An over-centre latch holds a drone's rotor arm open. This rod connects the arm to the latch's hand lever and sets how hard it grips.

- Ends: two cross pins, 10 mm in diameter, their axes parallel and 85.6 mm apart. The arm's pin is tapped M5 × 0.8 right through, the lever's M6 × 1.
- Both pins sit in slots at least 10 mm wide; the rod swings in them.
- A steel nut, M5, 15 mm long, bears on the arm's pin. A sensor looks for it there.
- Load: 1.2 kN of compression with the latch shut.
- The length must be adjustable with both ends connected, in steps of 0.2 mm a turn or finer, with an ordinary spanner.
- Outdoors, wet.
- 40,000 a year.

With both ends connected, turning the rod screws it into one pin and out of the other. The pitches differ by 1.0 − 0.8 = 0.2 mm, so each turn changes the length by just that.

I saw it from 8 mm hexagon bar in 303 stainless and turn and thread both ends. The 52 mm of hexagon left in the middle takes the spanner, and at 9.2 mm over its corners it passes the 10 mm slots.

The M5 end is weakest: 1,200 N / 14.2 mm² = 85 MPa. Even a rod as thin as its 4 mm core all along would buckle only at about 3 kN.

The rod is 95.6 mm long, so each thread fills its pin. The M5 thread is 28 mm long, which holds pin and nut with 3 mm to spare for adjustment; the M6 thread is 16 mm long.

The model, in FreeCAD:

```python
"""Latch link. A hexagon rod with M5 at the arm and M6 at the lever: each turn sets its length by 0.2. A long nut, which a spanner reaches, locks it."""

import math

import FreeCAD as App
import Part
from FreeCAD import Vector

LINK_L = 85.6


def hexagon(flats, z):
    radius = flats / 2 / math.cos(math.radians(30))
    corners = [Vector(radius * math.cos(math.radians(60 * i)), radius * math.sin(math.radians(60 * i)), z) for i in range(6)]
    return Part.Face(Part.makePolygon(corners + corners[:1]))


def turned(*profile):
    """Revolves (radius, height) corners about the Z axis."""
    corners = [Vector(r, 0, z) for r, z in profile]
    face = Part.Face(Part.makePolygon(corners + corners[:1]))
    return face.revolve(Vector(0, 0, 0), Vector(0, 0, 1), 360)


LINK_AF = 8
LINK_THREADS = (28, 16)
LINK_PAST = 5
LINK_ENDS = (5, 6)

(a, b), end = (d / 2 for d in LINK_ENDS), LINK_L + LINK_PAST
rod = turned((0, -LINK_PAST), (a - 0.7, -LINK_PAST), (a, 0.7 - LINK_PAST), (a, LINK_L / 2), (b, LINK_L / 2), (b, end - 0.7), (b - 0.7, end), (0, end))
start = LINK_THREADS[0] - LINK_PAST
grip = hexagon(LINK_AF, start).extrude(Vector(0, 0, end - LINK_THREADS[1] - start))

result = rod.fuse(grip).removeSplitter()
Part.show(result)
```
